A drone's flight board carries motion sensors that must be shielded from rotor vibration. It is held at four holes, each 3.4 mm across in a board 1.0 mm thick, by a shoulder screw of 2.2 mm diameter. The screw's 4.4 mm head stops 3.3 mm above a 3.8 mm post, and the isolator fills the space between. Rotors turn at 250 to 330 turns a second, and their blades pass at 750 Hz in hover, so the board's own resonance should fall between these bands. The board may reach 85 °C. With four to an aircraft, 400,000 are used each year.

Rubber has to stand on both sides of the board and in its hole, or vibration passes through the screw. I use a one-piece grommet in silicone, which keeps its softness at 85 °C. It is pressed in a mould whose middle plate forms the groove, and it is soft enough to be pulled out of that plate once the core has left its bore.

The groove is 1.0 mm wide and 3.36 mm across, so it fits the board's hole closely. Flanges of 4.6 mm, each 1.4 mm thick, bear on both faces. The free height is 3.8 mm in a gap of 3.3 mm, so the screw's shoulder sets the squeeze at 0.5 / 2.8 = 18% of the flanges, however hard it is tightened. The upper flange narrows to 4.2 mm at its top, which helps it through the hole. The resulting resonance, about 500 Hz by estimate, is to be tested on a loaded board.

That keeps clear of both bands, but it shields little. With light damping a mount passes 1 / |1 − (f / 500)²| of the vibration: 1.3 to 1.8 times at the rotors' 250 to 330 Hz, and 0.8 at the blades' 750 Hz. By itself, the grommet therefore misses the need for shielding; to pass only a third at 250 Hz, the board would have to resonate at 125 Hz, on a sixteenth of this stiffness and below both bands instead of between them. So I keep this grommet, and ask the flight controller's designer for notch filters on the sensors' signals, which follow each rotor's speed and three times that speed. At those frequencies they have to pass a sixth or less, which leaves at most 1.8 / 6 = 0.3 of the rotors' vibration in the signals. The sensors themselves are still shaken, and their range has to be wide enough for it, since a filter can't mend a clipped signal.

The model, in CadQuery:

```python
"""Damper. A grommet in each hole of the flight board."""

import cadquery as cq

DAMPER_FLANGE = 1.4
BOARD_T = 1.0
STEP_D = 2.2

f, t = DAMPER_FLANGE, BOARD_T
damper = (
    cq.Workplane("XZ")
    .polyline([
        (STEP_D / 2, 0),
        (2.3, 0),
        (2.3, f),
        (1.68, f),
        (1.68, f + t),
        (2.3, f + t),
        (2.1, 2 * f + t),
        (STEP_D / 2, 2 * f + t),
    ])
    .close()
    .revolve(360, (0, 0, 0), (0, 1, 0))
)

result = damper
```
